- First gear on a small servo motor; three such drives turn the roll, bend and tool axes of a robot.
- Datum: the motor's flange face, with distances along the shaft.
- Shaft: 11 mm, from a 17 mm shoulder at 4 to its end at 30, with an M4 thread in the end. Its key is 4 mm wide and stands only 0.9 mm high.
- Mating wheel: 42 straight teeth, module 1, 20°, from 17 to 27, centre distance 31.5 mm.
- Peak torque 3.7 N·m, both ways, up to 5,000 rpm.
- Oil bath.
- Tooth flanks cannot be ground in this shop.
- Three per robot: 4,500 a year.

With the wheel and centre distance given, the pinion has 21 teeth and a root circle of only 18.5 mm round an 11 mm shaft. Wall over the keyway is therefore the tight spot. The low key needs a slot just 1.1 mm deep, which leaves 2.4 mm over its middle and 2.1 mm over its corners in the 18 mm collar.

The peak puts 3.7/0.0105 = 352 N on the teeth, or about 352/(10 × 1 × 0.33) = 107 MPa at the root. Case-hardened 16MnCr5 carries this easily. The blank is turned, broached and hobbed, then hardened; the bore alone is ground.

The collar spaces the teeth off the shaft's shoulder. The teeth run from 15 to 31 mm and overlap the wheel by 2 and 4 mm, so its endwise position is not critical. The pinion ends 1 mm past the shaft, so an end screw clamps the gear and not the shaft.

CAD program (CadQuery, mm):

```python
"""Wrist pinion."""

import math
import cadquery as cq

KEY_WIDTH, KEY_DEPTH = 4, 1.1  # the shallow DIN 6885-2 on 11: width, depth in the hub
SHAFT, SHAFT_START = 11, 4
HUB_D = 18
MODULE, COUNT, START, END = 1, 21, 15, 31
TIP_D = MODULE * (COUNT + 2)
BACKLASH = 0.05 * MODULE
EDGE = 0.3


def turned():
    """A stepped round body, with a chamfer on each outer corner."""
    bore, hub, tip = SHAFT / 2, HUB_D / 2, TIP_D / 2
    profile = [
        (bore + EDGE, SHAFT_START),
        (hub - EDGE, SHAFT_START),
        (hub, SHAFT_START + EDGE),
        (hub, START),
        (tip - EDGE, START),
        (tip, START + EDGE),
        (tip, END - EDGE),
        (tip - EDGE, END),
        (bore + EDGE, END),
        (bore, END - EDGE),
        (bore, SHAFT_START + EDGE),
    ]
    return cq.Workplane("XZ").polyline(profile).close().revolve(360, (0, 0, 0), (0, 1, 0))


def keyway():
    return cq.Workplane("XY").box(SHAFT / 2 + KEY_DEPTH, KEY_WIDTH, END, centered=(False, True, False))


def cut_teeth(body):
    """Involute spur teeth about z, 20 degrees; one tooth points along +x."""
    pitch = MODULE * COUNT / 2
    base, root, beyond = pitch * math.cos(math.radians(20)), pitch - 1.25 * MODULE, pitch + 1.1 * MODULE

    def flank(radius):
        roll = math.acos(min(base / radius, 1))
        angle = (math.pi * MODULE / 2 + BACKLASH) / (2 * pitch) + math.tan(roll) - roll - math.tan(math.radians(20)) + math.radians(20)
        return radius * math.cos(angle), radius * math.sin(angle)

    upper = [flank(base + (beyond - base) * (k / 4) ** 2) for k in range(5)]
    lower = [(x, -y) for x, y in reversed(upper)]
    x, y = flank(root)
    gap = (
        cq.Workplane("XY", origin=(0, 0, START))
        .moveTo(x, y)
        .lineTo(*upper[0])
        .spline(upper[1:], includeCurrent=True)
        .lineTo(*lower[0])
        .spline(lower[1:], includeCurrent=True)
        .lineTo(x, -y)
        .close()
        .extrude(END - START)
    )
    for k in range(COUNT):
        body = body.cut(gap.rotate((0, 0, 0), (0, 0, 1), (180 + 360 * k) / COUNT))
    return body


result = cut_teeth(turned().cut(keyway()))
```
